- Carries a thumb drive on the back of a left hand. Worn all day; 100 a year.
- Datum: lever pivot, mid-plane. x to the knuckles, y to the little finger, z up; mm.
- Lever: 7.2 wide, swings 78° on a 3 mm pin along x; at stall 60 N on the pin's knuckle end.
- Actuator: eye 3.2 thick, 3 mm pin at y 53, z 13.7; pushes 50 N at most.
- Foam on the skin: top at z 3.8. Lined thumb web: radius 15.3 about y 19.9, z −9.7.
- Front plate: back at x 5.9, yawed 6°, little-finger side forward, about an upright that leans 18° from z to the thumb. At that back: three M3 screws on a 10 mm circle about y 20.6, z 17.1, the first 18° from y towards z; 2 mm peg at y 24.1, z −26.8.
- Clasp: channel 6.2 × 8.3 at x 1.1, z 9.4; slides 24 from y 58. Its M2 stop screw enters from the wrist side, closed at y 60.9, z 9.4, and ends at x 0.6.
- Cover: M2 screws at (−41.9, 6), (−12, 3.2), (−30.7, 30.8), (−15.6, 54.2).
- Board: underside z 10, screws at (−35.3, 6.2), (−23.7, 6.2).
- Cable grommet: 6.4 mm, mouth at (−30.8, 42.6, 24.3), rising 22° outward, which in plan is 148° from x towards y; laid in from above. Its tab against pull and twist, 2.8 × 5.6, sits 5.5 inside the mouth and reaches down to z 16.

The actuator pushes the lever away from its own mount, so both pins sit in one piece and the 50 N closes inside it. At 100 a year, sintered PA12 makes this shape without a mould. It is built with the web hook along the layers.

The lever runs in a 7.6 mm slot. The actuator's fork is 3.8 mm wide for the 3.2 mm eye and spreads at the top as a lead-in. The shortest pin seat lies in front of the lever, with 1.6 mm of full bore: 60 / (1.6 × 3) = 12.5 MPa, at stall only. The pivot holes are sintered 0.1 mm small and reamed.

The clasp's tongue is 5.6 × 8 mm, with 0.15 mm of play above and below, so the clasp hardly rocks. A long groove in it takes a stop screw.

The deck is 1.2 mm thick, with a lip that locates the cover. Half a gland stands on it, open above, so a finished cable drops in. Edges towards the skin are rounded by 0.8 to 1.5 mm.

The part in FreeCAD (millimetres):

```python
"""Hand bracket. Deck, lever housing, thumb-web hook and rear mount in one, so that the thrust closes in one piece.

The brief's datum, the lever pivot in its mid-plane, lies at (-8, -1, -1.5) here; the axes are parallel.
"""

import math
import FreeCAD as App
import Part
from FreeCAD import Vector

LEAD_IN = 0.3
M2_CLEAR = 2.4
M2_SINK = 4.6
M3_INSERT = 4
M3_INSERT_DEPTH = 5
PIN_SLIP = 3.03
LONG_PIN = 14
SKIM = 0.1  # pivot holes are sintered so much too small, and drill or reamer clears them
DATUM = (5.5, -16.5)  # of the deck, from the housing's top corner on the thumb side (y, z)
SLOPE = 18  # the deck falls with the back of the hand; deck axes: x along, u across, w up
LEVER_X = -8  # plane of the linkage
PIVOT, REAR_MOUNT = (-1, -1.5), (52, 12.2)  # P and F (u, w)
EYE_T = 3.2
CORNER = 4
NOSE, NOSE_R, SCREW_CIRCLE = (28.7, -7.7), 9, 10
WEB, WEB_R, HOOK_END = (20, -33), 15.3, -80  # the hook round the thumb web
FACE_YAW, PLATE_T = 6, 2.5
SLOT_W, CHEEK_BACK, HOOK_BACK, SLOT_END = 7.6, -14, -12, 11.5
SLOT_FOOT = -28  # where the slot runs out on the thumb side
PEG_AT, PEG_D, PEG_L = -95, 2, 2.5  # locates the plate's tail
PIVOT_BOSS_D, PIVOT_BOSS_L = 5.6, 2  # closes the pivot's hole behind the rear cheek
RIM_R, SADDLE_R, DECK_R = 1.2, 1.5, 0.8  # edges towards the skin
WALL, GAP, SLIDE = 1.2, 0.2, 0.3  # SLIDE: a side, where sintered faces pass each other
DECK_LOW, DECK_TOP = 2.3, 3.5
FRONT_X, DECK_END = -2.3, 57
ROOF, LOW_ROOF = 21.9, 19.6
COWL_SIDE, SHOULDER_R = 3, 3.5
COWL_REAR, SLANT_START, SLANT, SLANT_L = -53.5, 13, 58, 38  # the cowl's far wall runs at this angle to x
TUNNEL_BACK, TUNNEL_START = -27.3, 47.5
SKIRT = [(-38, -13.3), (-27, -17.5), (CHEEK_BACK, -20)]  # lower edge on the thumb side: x, z
COVER_SCREWS = [(-49.9, 5), (-20, 2.2), (-38.7, 29.8), (-23.6, 53.2)]
LUG_D = 5.4
SEAT_TOP = 5
LIP_W = 0.9
MOUNT_R, MOUNT_BACK = 3.3, -14.3  # rear mount
TONGUE_X = (-9.7, -4.1)
TONGUE_Z = (3.9, 11.9)
TONGUE_END = 86.5
GATE_AT, GLAND_OUT, GLAND_W, GLAND_RISE = 32, 2.7, 22.8, 22  # along the far wall; the gland's mouth; its slope
GLAND_D = 8.4
GLAND_L = 10
GLAND_BORE = 6.4
TOWER_DEPTH, TOWER_LAP = 5.5, 1.8  # the gland's lower half stands on the deck
ANCHOR_X, ANCHOR_W, ANCHOR_LOW = (-4.2, -1.4), 5.6, 14.5  # the grommet's tab, against pull and twist
ADAPTER_AT = (-37.5, 12.5, 8.5)
ADAPTER_HOLES = [(-5.8, -7.3), (5.8, -7.3)]
POST_D = 4.6
POST_BORE = 1.7
CORE_SOCKET_AT = (4.4, 10.8)
CORE_SOCKET = (7, 4.25, 2.9)
BLOCK_W = 10.8
OPENING = 24
STOP_U, STOP_D, STOP_L = 59.9, 2, 6  # screw in the tongue's groove


def polar(r, angle, centre=(0, 0)):
    return (centre[0] + r * math.cos(math.radians(angle)), centre[1] + r * math.sin(math.radians(angle)))


def on_deck(y, z):
    """A point of the upright section in deck coordinates."""
    p = BACK.multVec(Vector(0, y, z))
    return (p.y, p.z)


def pos(x, y, z=0):
    return App.Placement(Vector(x, y, z), App.Rotation())


def turn(axis, angle):
    return App.Placement(Vector(0, 0, 0), App.Rotation(axis, angle))


def across(x):
    """The section at x: profiles in y and z, extruded along x."""
    return pos(x, 0) * turn(Vector(1, 1, 1), 120)


def along(y):
    """The section at y: profiles in x and z, extruded against y."""
    return pos(0, y) * turn(Vector(1, 0, 0), 90)


TILT = App.Placement(Vector(0, *DATUM), App.Rotation(Vector(1, 0, 0), -SLOPE))
BACK = TILT.inverse()  # from the upright housing to the deck
FACE = turn(Vector(0, 0, 1), -FACE_YAW) * across(0)
FACE_SCREWS = [polar(SCREW_CIRCLE / 2, angle, NOSE) for angle in (0, 120, 240)]
PEG = polar((WEB[0] + WEB_R) / 2, PEG_AT, WEB)
SLANT_CORNER = (COWL_REAR, SLANT_START)
PLAN = [(TUNNEL_BACK, DECK_END, 4), (TUNNEL_BACK, TUNNEL_START, 3), (*polar(SLANT_L, SLANT, SLANT_CORNER), 4), (*SLANT_CORNER, 10)]  # rear edge: x, u, radius
GATE = pos(*polar(GATE_AT, SLANT, SLANT_CORNER)) * turn(Vector(0, 0, 1), SLANT + 90)  # on the far wall, its x pointing out
GLAND = GATE * pos(GLAND_OUT, 0, GLAND_W) * turn(Vector(0, 1, 0), 90 - GLAND_RISE)
STOP_X = LEVER_X - BLOCK_W / 2
SLOT_FRONT, SLOT_BACK = LEVER_X + SLOT_W / 2, LEVER_X - SLOT_W / 2
MOUNT_GAP = EYE_T + 2 * SLIDE
PIVOT_PIN_X, MOUNT_PIN_X = CHEEK_BACK - 0.7, FRONT_X - WALL - LONG_PIN  # their rear ends; each stands out of its lug for pliers
PIN_HOLES = [(across(FRONT_X) * pos(*PIVOT), FRONT_X - PIVOT_PIN_X),
             (across(MOUNT_BACK) * pos(*REAR_MOUNT) * turn(Vector(1, 0, 0), 180), MOUNT_PIN_X + LONG_PIN - MOUNT_BACK)]


def placed(shape, place):
    return shape.transformed(place.toMatrix())


def prism(face, place, amount):
    """A profile drawn in XY, extruded along z and put in its place."""
    return placed(face.extrude(Vector(0, 0, amount)), place)


def line(a, b):
    return Part.LineSegment(Vector(*a), Vector(*b)).toShape()


def arc(a, b, c):
    return Part.Arc(Vector(*a), Vector(*b), Vector(*c)).toShape()


def rounded(points):
    """A closed outline through (a, b) or (a, b, corner radius)."""
    corners = []
    for i, p in enumerate(points):
        at = Vector(*p[:2])
        if len(p) > 2:
            before = (Vector(*points[i - 1][:2]) - at).normalize()
            after = (Vector(*points[(i + 1) % len(points)][:2]) - at).normalize()
            half = before.getAngle(after) / 2
            reach = p[2] / math.tan(half)
            middle = at + (before + after).normalize() * (p[2] / math.sin(half) - p[2])
            corners.append((at + before * reach, middle, at + after * reach))
        else:
            corners.append((at,))
    edges = []
    for i, corner in enumerate(corners):
        edges.append(line(corners[i - 1][-1], corner[0]))
        if len(corner) > 1:
            edges.append(arc(*corner))
    return Part.Face(Part.Wire(edges))


def mirrored(half):
    return half + [(-p[0], *p[1:]) for p in reversed(half)]


def housing_outline():
    """The C of lever housing and front plate, in y and z."""
    outer = WEB[0]
    tip = polar((outer - WEB_R) / 2, HOOK_END + 90, polar((outer + WEB_R) / 2, HOOK_END, WEB))
    return Part.Face(Part.Wire([
        arc((0, -CORNER), polar(CORNER, 135, (CORNER, -CORNER)), (CORNER, 0)),
        line((CORNER, 0), polar(NOSE_R, 93, NOSE)),
        arc(polar(NOSE_R, 93, NOSE), polar(NOSE_R, 0, NOSE), polar(NOSE_R, -84, NOSE)),
        line(polar(NOSE_R, -84, NOSE), polar(WEB_R, 96, WEB)),
        arc(polar(WEB_R, 96, WEB), polar(WEB_R, 180, WEB), polar(WEB_R, HOOK_END, WEB)),
        arc(polar(WEB_R, HOOK_END, WEB), tip, polar(outer, HOOK_END, WEB)),
        arc(polar(outer, HOOK_END, WEB), polar(outer, -135, WEB), (0, WEB[1])),
        line((0, WEB[1]), (0, -CORNER)),
    ]))


def deck_outline(inset=0):
    """The deck seen from above, running on past the thumb side."""
    face = rounded([(FRONT_X, -20), (FRONT_X, DECK_END), *PLAN, (COWL_REAR, -20)])
    return face.makeOffset2D(-inset) if inset else face


def block(x, y, z):
    """A box between pairs of coordinates."""
    return Part.makeBox(abs(x[1] - x[0]), abs(y[1] - y[0]), abs(z[1] - z[0]), Vector(min(x), min(y), min(z)))


def cowl(inset=0):
    """The walls of cowl and actuator tunnel, below the roof; with an inset, the room in them."""
    walls = prism(deck_outline(inset), pos(0, 0, DECK_LOW), ROOF)
    # the wall on the thumb side stands upright, so it leans on the deck
    walls = walls.cut(placed(block((COWL_REAR - 5, 5), (-60, COWL_SIDE + inset), (-60, 60)), BACK))
    shoulder = [e for e in walls.Edges if e.BoundBox.XMax < COWL_REAR + inset + 0.01
                and e.BoundBox.YLength > 1 and e.BoundBox.ZLength > 1]
    return walls.makeFillet(SHOULDER_R - inset, shoulder)


def face_place(y, z, depth=0):
    """A place on the front plate's face, its z pointing out."""
    return FACE * pos(y / math.cos(math.radians(FACE_YAW)), z, -depth)


def lever_housing():
    """The C behind the front plate. It narrows into the hook, and its rim towards the thumb web is round."""
    body = prism(housing_outline(), across(CHEEK_BACK - 1), 20)
    behind = rounded([(CHEEK_BACK, 10), (CHEEK_BACK, SKIRT[-1][1] - 2, 10), (HOOK_BACK, SLOT_FOOT - 3, 10), (HOOK_BACK, -60), (-20, -60), (-20, 10)])
    body = body.cut(prism(behind, along(40), 80))
    # the rim, without the seams that run straight across the back
    rim = [e for e in body.Edges if e.BoundBox.XMax < 0 and e.BoundBox.ZLength > 0.01]
    body = body.makeFillet(RIM_R, rim)
    body = body.cut(placed(block((-100, 100), (-100, 100), (-PLATE_T, 50)), FACE))
    return placed(body, BACK)


def pivot_boss():
    boss = Part.makeCylinder(PIVOT_BOSS_D / 2, 2 * PIVOT_BOSS_L, Vector(CHEEK_BACK - PIVOT_BOSS_L, *PIVOT), Vector(1, 0, 0))
    return boss.makeFillet(RIM_R, [e for e in boss.Edges if e.BoundBox.XMax < CHEEK_BACK - PIVOT_BOSS_L + 0.1])


def deck_plate():
    plate = cowl().common(block((COWL_REAR - 1, 0), (-20, DECK_END), (0, DECK_TOP)))
    plate = plate.makeFillet(DECK_R, [e for e in plate.Edges if e.BoundBox.ZMax < DECK_LOW + 0.1])
    return plate.cut(block((HOOK_BACK, 0), (-20, SLOT_END - 2), (0, DECK_TOP)))


def rear_mount():
    """The fork for the actuator's eye, and the deep tongue on which the clasp slides."""
    u, w = REAR_MOUNT
    front = SLOT_FRONT + 0.6
    tongue = block(TONGUE_X, (u, TONGUE_END), TONGUE_Z)
    tongue = tongue.makeChamfer(0.6, [e for e in tongue.Edges if e.BoundBox.YMin > TONGUE_END - 0.01])
    mount = tongue.multiFuse([
        block(TONGUE_X, (u, DECK_END), (DECK_TOP, TONGUE_Z[0])),
        Part.makeCylinder(MOUNT_R, front - MOUNT_BACK, Vector(MOUNT_BACK, u, w), Vector(1, 0, 0)),
        block((MOUNT_BACK, front), (u - MOUNT_R, u + MOUNT_R), (DECK_TOP, w)),
    ]).removeSplitter()
    # the fork's cheeks spread at the top
    gap = rounded(mirrored([(MOUNT_GAP / 2, -MOUNT_R), (MOUNT_GAP / 2, MOUNT_R - 0.8), (MOUNT_GAP / 2 + 0.5, MOUNT_R)]))
    mount = mount.cut(prism(gap, along(u + MOUNT_R) * pos(LEVER_X, w), 3 * MOUNT_R))
    r = STOP_D / 2 + SLIDE
    reach = (OPENING + STOP_D + 1) / 2 - r
    groove = Part.Face(Part.Wire([
        line((-reach, -r), (reach, -r)),
        arc((reach, -r), (reach + r, 0), (reach, r)),
        line((reach, r), (-reach, r)),
        arc((-reach, r), (-reach - r, 0), (-reach, -r)),
    ]))
    place = across(TONGUE_X[0]) * pos(STOP_U + OPENING / 2 - 0.5, sum(TONGUE_Z) / 2)
    return mount.cut(prism(groove, place, STOP_X + STOP_L + 0.5 - TONGUE_X[0]))


def anchor(play=0):
    """The grommet's tab, or with play its pocket."""
    half = ANCHOR_W / 2 + play
    return placed(block((ANCHOR_X[0] - play, ANCHOR_X[1] + play), (-half, half), (ANCHOR_LOW - play, ROOF + 5)), GATE)


def gland_tower():
    """It fills the gate in the cover's far wall, so that the finished cable is laid in from above."""
    half = GLAND_D / 2
    tower = placed(block((-TOWER_DEPTH, 0), (-half, half), (DECK_TOP, ROOF + 2)), GATE)
    tower = tower.fuse(placed(Part.makeCylinder(half, GLAND_L, Vector(0, 0, -GLAND_L)), GLAND))
    lap = placed(block((-2 * WALL - GAP, 0), (-half - TOWER_LAP, half + TOWER_LAP), (DECK_TOP, ANCHOR_LOW)), GATE)
    tower = tower.fuse(lap.common(cowl(WALL + GAP))).removeSplitter()
    # only the half below the gland's axis
    tower = tower.cut(placed(block((-60, 0), (-40, 40), (-60, 60)), GLAND))
    tower = tower.cut(placed(block((-2 * GLAND_L, -TOWER_DEPTH), (-GLAND_D, GLAND_D), (0, ROOF + 2)), GATE))
    tower = tower.cut(placed(Part.makeCylinder(GLAND_BORE / 2, 2 * GLAND_L + 4, Vector(0, 0, -GLAND_L - 2)), GLAND))
    tower = tower.cut(anchor(0.1))
    return tower.cut(placed(block((-TOWER_DEPTH, -WALL), (WALL - half, half - WALL), (DECK_TOP, ANCHOR_LOW - WALL)), GATE))


def saddle():
    """The skirt under the deck that lies against the index metacarpal."""
    skirt = rounded([(SKIRT[0][0] - 10, -8), (*SKIRT[0], 10), (*SKIRT[1], 20), (*SKIRT[2], 5), (HOOK_BACK, SKIRT[2][1]), (HOOK_BACK, -8)])
    body = prism(skirt, along(COWL_SIDE), -WEB_R - 5)
    body = body.makeFillet(SADDLE_R, [e for e in body.Edges if e.BoundBox.YMax < COWL_SIDE + 0.01
                                      and e.CenterOfMass.z < -8.1 and e.CenterOfMass.x < HOOK_BACK - 0.01])
    body = body.cut(Part.makeCylinder(WEB_R, -COWL_REAR, Vector(0, *WEB), Vector(-1, 0, 0)))
    body = body.cut(placed(Part.makeCylinder(M2_SINK / 2 + 0.1, WEB_R, Vector(*COVER_SCREWS[1], DECK_LOW - WEB_R)), TILT))
    # the edge along the thumb web and the mouth of the screw's hole
    low = [e for e in body.Edges if isinstance(e.Curve, Part.Ellipse)
           and e.CenterOfMass.z < SKIRT[1][1] and e.CenterOfMass.y < WEB[0]]
    body = body.makeFillet(DECK_R, low)
    return placed(body, BACK).common(block((COWL_REAR, 0), (-40, 60), (-40, DECK_TOP)))


def countersunk(radius, sink_radius, depth, place):
    """A hole down from its place with a countersink of 90 degrees, and free way above it."""
    hole = Part.makeCylinder(radius, depth, Vector(0, 0, -depth))
    sink = Part.makeCone(0, sink_radius, sink_radius, Vector(0, 0, -sink_radius))
    return placed(hole.multiFuse([sink, Part.makeCylinder(sink_radius, depth)]), place)


p = lever_housing()
for piece in (deck_plate(), saddle(), pivot_boss(),
              block((SLOT_FRONT + 0.6, FRONT_X), (SLOT_END, DECK_END - WALL - GAP), (DECK_TOP, LOW_ROOF - WALL - GAP))):
    p = p.fuse(piece).removeSplitter()

# room for lever, rod and tube
slot = prism(rounded([on_deck(-2, SLOT_FOOT - 1), on_deck(5.5, -22.5), (SLOT_END, DECK_TOP), (SLOT_END, 40), (-25, 40)]), across(SLOT_BACK), SLOT_W)
slot = slot.cut(Part.makeCylinder(WEB_R + 1.4, SLOT_W, Vector(SLOT_BACK, *on_deck(*WEB)), Vector(1, 0, 0)))
p = p.cut(slot)
p = p.cut(block((CHEEK_BACK - 1, SLOT_FRONT + 0.6), (SLOT_END, 40), (DECK_TOP, 40)))
p = p.fuse(rear_mount()).removeSplitter()

# lip that locates the cover, lower half of the gland, screw seats, posts of the adapter board
room = cowl(WALL + GAP)
lip = room.cut(cowl(WALL + GAP + LIP_W)).common(block((COWL_REAR, CHEEK_BACK - 1), (3, DECK_END), (DECK_TOP, SEAT_TOP - 0.3)))
p = p.fuse(lip).removeSplitter()
p = p.fuse(gland_tower()).removeSplitter()
for x, u in COVER_SCREWS:
    lug = Part.makeCylinder(LUG_D / 2, SEAT_TOP - DECK_TOP, Vector(x, u, DECK_TOP))
    p = p.fuse(lug.common(room)).removeSplitter()
for x, u in COVER_SCREWS:
    p = p.cut(countersunk(M2_CLEAR / 2, M2_SINK / 2, SEAT_TOP - DECK_LOW, pos(x, u, DECK_LOW) * turn(Vector(1, 0, 0), 180)))
for x, u in ADAPTER_HOLES:
    x, u = ADAPTER_AT[0] + x, ADAPTER_AT[1] + u
    p = p.fuse(Part.makeCylinder(POST_D / 2, ADAPTER_AT[2] - DECK_TOP, Vector(x, u, DECK_TOP))).removeSplitter()
    p = p.cut(Part.makeCylinder(POST_BORE / 2, ADAPTER_AT[2] - DECK_LOW, Vector(x, u, DECK_LOW)))
x, u = ADAPTER_AT[0] + 2, ADAPTER_AT[1] + CORE_SOCKET_AT[1]
p = p.fuse(block((x - CORE_SOCKET[0] + 1, x + CORE_SOCKET[0] - 1), (u - WALL / 2, u + WALL / 2), (DECK_TOP, ADAPTER_AT[2]))).removeSplitter()

# pivot holes, inserts and peg hole
for mouth, depth in PIN_HOLES:
    p = p.cut(countersunk((PIN_SLIP - SKIM) / 2, PIN_SLIP / 2 + LEAD_IN, depth, mouth))
for y, z in FACE_SCREWS:
    bore = Part.makeCylinder(M3_INSERT / 2, 2 * M3_INSERT_DEPTH, Vector(0, 0, -M3_INSERT_DEPTH))
    p = p.cut(placed(bore, BACK * face_place(y, z, PLATE_T)))
peg = Part.makeCylinder(PEG_D / 2 + 0.15, 2 * PEG_L + 1, Vector(0, 0, -PEG_L - 0.5))
p = p.cut(placed(peg, BACK * face_place(*PEG, PLATE_T)))

result = p.removeSplitter()
Part.show(result)
```
